50,000 times a year, a micro servo needs the shaft that turns a gear's rotation into a 9.1 mm stroke, at 0.25 mm a turn. Distances run from the outer face of its first bearing toward the gear. Bearings of 1 mm bore (+0/-0.008) and 1 mm width, with inner rings 1.6 mm across, start at 0 and 17.7; the first takes thrust both ways and is clamped by an M1 x 0.25 nut, 1.3 mm long, on its outer side. The second must float. An acetal nut, M1.2 x 0.25 with a 1.0 mm bore, 4.6 mm long, travels about 9.4 by up to 5.3 mm each way. A gear with a 0.78 mm bore and 1.1 mm length starts at 19.0. The link pulls with 0.98 N, or 4.5 N in a hard stall, 2.8 mm off the axis. The shaft is wound through the nut gear end first.

Bending sets the strength: 4.5 × 2.8 = 12.6 N mm on a 0.89 mm thread root is 180 MPa at most, and the pull adds 7. Annealed 304 stainless yields at about 205, and it needs no plating that would eat into the thread's play.

I start from 1.01 mm wire. The flange that takes thrust, 1.5 mm in diameter and 0.4 thick, is upset from it, which saves turning the whole length down from thicker bar. The M1.2 thread is rolled, 15.2 mm long, just enough for the nut at both stops.

The ends are turned. Both journals are 0.99 mm, so they slide into the smallest bearing bore, and the second is longer than its bearing, so that one floats. Beyond the thread only its run-out, 0.25 mm long, keeps the wire's 1.01 mm and brushes the nut's crests; the rest passes freely. The gear's seat is 0.8 mm with a knurl of 0.85. At the other end an M1 x 0.25 thread runs 0.15 mm into the bearing, so the clamping nut can tighten fully.

The part in build123d (millimetres):

```python
"""Lead screw. From z = 0, its tip: the clamping nut's thread, a journal for a 681 bearing, the flange, the lead thread, a journal, the gear's seat.

The brief's distances start at the first bearing's outer face, here z = 1.9. Names with _Y count from mid-stroke, 9.4 from that face.
"""

from build123d import *

ON_FLOOR = (Align.CENTER, Align.CENTER, Align.MIN)
GEAR_Y, GEAR_FACE = 9.6, 0.9
HUB_L = 0.1
GEAR_L = GEAR_FACE + 2 * HUB_L
LEAD_IN = 0.1
ROOM_L = 15.4
POCKET_Y = -9.4
BEARING_ID = 1
BEARING_B = 1
THREAD_D = 1.2
PITCH = 0.25
BLANK_D = 1.01  # the wire, which becomes the thread's pitch diameter
JOURNAL_D = BEARING_ID - 0.01  # at the most, so that it slides into a bore of 1 +0/-0.008
SCREW_Y0 = -11.3
FLANGE_D, FLANGE_T, FLANGE_AT = 1.5, 0.4, POCKET_Y + BEARING_B - SCREW_Y0  # the thrust shoulder
THREAD_FROM, THREAD_TO = -ROOM_L / 2 + LEAD_IN - SCREW_Y0, ROOM_L / 2 - LEAD_IN - SCREW_Y0
JOURNAL_FROM = THREAD_TO + PITCH
KNURL_D, KNURL_FROM = 0.8, GEAR_Y - SCREW_Y0  # the gear's seat; its knurl, 0.85 over the crests, is drawn plain

with BuildPart() as screw:
    Cylinder(JOURNAL_D / 2, KNURL_FROM - 2 * LEAD_IN, align=ON_FLOOR)
    chamfer(screw.edges().sort_by(Axis.Z)[0], 1.5 * LEAD_IN)
    with Locations((0, 0, KNURL_FROM - 2 * LEAD_IN)):
        Cone(JOURNAL_D / 2, JOURNAL_D / 2 - LEAD_IN / 4, 2 * LEAD_IN, align=ON_FLOOR)
    with Locations((0, 0, KNURL_FROM)):
        Cylinder(KNURL_D / 2, GEAR_L, align=ON_FLOOR)
    chamfer(screw.edges().sort_by(Axis.Z)[-1], LEAD_IN)
    with Locations((0, 0, FLANGE_AT)):
        Cylinder(FLANGE_D / 2, FLANGE_T, align=ON_FLOOR)
        Cylinder(BLANK_D / 2, JOURNAL_FROM - FLANGE_AT, align=ON_FLOOR)
    with Locations((0, 0, THREAD_FROM)):
        Cylinder(THREAD_D / 2, THREAD_TO - THREAD_FROM, align=ON_FLOOR)

result = screw.part
```
